- A filter web is drawn off a supply roll in a chiller's air-filter cassette. Design the part that brakes this roll lightly, so that it cannot run on and let the web go slack.
- All positions are from the roll's axis. The roll is 295 mm wide, and shrinks from 45 mm in diameter to the bare 20 mm core.
- Three bosses on the frame end in a plane 27.5 mm behind the axis. Their 2.3 mm pilot holes are 42 mm below it, at the middle and 110 mm to each side.
- The web leaves the back of the roll and passes under a 6 mm rod, 29.6 mm behind and 18 mm below the axis. Keep clear of both.
- The frame's floor is 49 mm below the axis.
- The drive can pull the web with only 41 N when its own roll is full, so the drag must be small.
- 2,000 a year, in dusty air.

A leaf of 0.2 mm spring steel does this without a pivot or a separate spring. It is laser-cut, bent once at a 1 mm inside radius and blackened. Three 3.4 mm holes take its screws.

The leaf reaches forward under the roll. It touches a full roll about 35 mm from the bend and the bare core at 41 mm, so I make it 44 mm long. At 280 mm it bears on nearly the whole width.

Five windows of 40 x 22 mm leave only 80 mm of that width to bend, which keeps the pressure light. Their corners have a 4 mm radius, against cracks.

At the bend angle shown, the leaf only just touches a full roll. Standing 18.6 degrees higher when free, it would only just touch the bare core, and no longer brake it. So it must be bent to stand about 25 degrees higher than shown. A full roll then pushes it down 35.5 x sin 25° = 15 mm, which takes an estimated 14 to 18 N. The bare core still pushes it down 41 x sin 6.4° = 4.6 mm, with about 3 N. That setting and the drag are still to be tested.

The model, in CadQuery:

```python
"""Tensioner. x runs along the roll from its middle, y to the back and z up; the roll's axis is at y = 36, z = 126."""

from math import asin, atan2, cos, sin

import cadquery as cq

ROLL_D = 45
ROLL_Z = 126
SPINDLE_Y = 36
LEAF_T, LEAF_L, LEAF_ROOT, LEAF_SCREW_Z = 0.2, 44, (63.5, 94), 84
WIDTH = 280
BEND_R = 5 * LEAF_T
SCREW_CLEAR = 3.4

# Side profile, as (y, z)
root = cq.Vector(LEAF_ROOT[0] - LEAF_T, LEAF_ROOT[1])
to_roll = cq.Vector(SPINDLE_Y, ROLL_Z) - root
angle = atan2(to_roll.y, to_roll.x) + asin(ROLL_D / 2 / to_roll.Length)
way = cq.Vector(cos(angle), sin(angle))
tip = root + way * LEAF_L
foot = cq.Vector(root.x, LEAF_SCREW_Z - 5)

# Outward normals of the blade and of the screwed flange, and the bend between them
blade_out = cq.Vector(way.y, -way.x)
flange_out = cq.Vector(1, 0)
bend_out = (blade_out + flange_out).normalized()
bend = root - (blade_out + flange_out) * (BEND_R / (1 + blade_out.dot(flange_out)))
outer_r = BEND_R + LEAF_T

leaf = (
    cq.Workplane("YZ")
    .polyline([tip, bend + blade_out * BEND_R])
    .threePointArc(bend + bend_out * BEND_R, bend + flange_out * BEND_R)
    .polyline(
        [foot, foot + flange_out * LEAF_T, bend + flange_out * outer_r],
        includeCurrent=True,
    )
    .threePointArc(bend + bend_out * outer_r, bend + blade_out * outer_r)
    .polyline([tip + blade_out * LEAF_T], includeCurrent=True)
    .close()
    .extrude(WIDTH / 2, both=True)
)

# Tensioner screws
screw_holes = (
    cq.Workplane("XZ", origin=(0, root.x, 0))
    .pushPoints([(x, LEAF_SCREW_Z) for x in (-110, 0, 110)])
    .circle(SCREW_CLEAR / 2)
    .extrude(1, both=True)
)

# Windows in the blade
middle = root + way * 19
blade = cq.Plane(
    origin=(0, middle.x, middle.y),
    xDir=(1, 0, 0),
    normal=(0, blade_out.x, blade_out.y),
)
windows = (
    cq.Workplane(blade)
    .rarray(55, 1, 5, 1)
    .box(40, 22, 2)
    .edges(cq.selectors.ParallelDirSelector(blade.zDir))
    .fillet(4)
)

result = leaf.cut(screw_holes).cut(windows)
```
